Magnets behind a 1 mm stainless floor, 277 x 377 mm, hold filled food tins by their tops, and this part lies between floor and tins. It must stop them from sliding when the robot accelerates sideways at 10.4 m/s². A 400 g can is pressed on with a net 15 N, a 230 g jar with 8.7 N. Blocks measure up to 264 x 330 mm or 228 x 342 mm. Every tenth of a millimetre between magnet and tin costs pull, so 0.7 mm is the most we can spare. It must wipe clean and leave no marks on the tins. The yearly need is 180.

A can needs a friction coefficient of 0.4 x 10.4 / 15 = 0.28, and a jar about the same. Bare steel on steel gives roughly 0.15, so the tins would slide. Silicone should give 0.5 or more, to be confirmed on wet and dusty tins. It also wipes clean and is softer than the tins' lacquer.

The mat is 0.5 mm thick, to stay within the gap the magnets can spare. It is glued to the floor's underside over its whole face with silicone adhesive, as other glues hardly stick to silicone. That leaves 0.7 - 0.5 = 0.2 mm at most for the glue.

One plain sheet of 272 x 372 mm covers either block with room for a badly placed row. It stays about 2.5 mm inside the floor's edge, so a cloth does not catch and lift it. The corners are rounded to 8 mm for the same reason.

It is cut flat by laser from sheet. At 180 a year a cutting die would gain little.

The part in CadQuery (millimetres):

```python
"""Grip mat."""

import cadquery as cq

HEAD_W = 280
HEAD_LENGTH = 380
BOX_RADIUS = 8
MAT_T, MAT_MARGIN = 0.5, 4

result = (
    cq.Workplane("XY")
    .box(
        HEAD_W - 2 * MAT_MARGIN,
        HEAD_LENGTH - 2 * MAT_MARGIN,
        MAT_T,
        centered=(True, True, False),
    )
    .edges("|Z")
    .fillet(BOX_RADIUS)
)
```
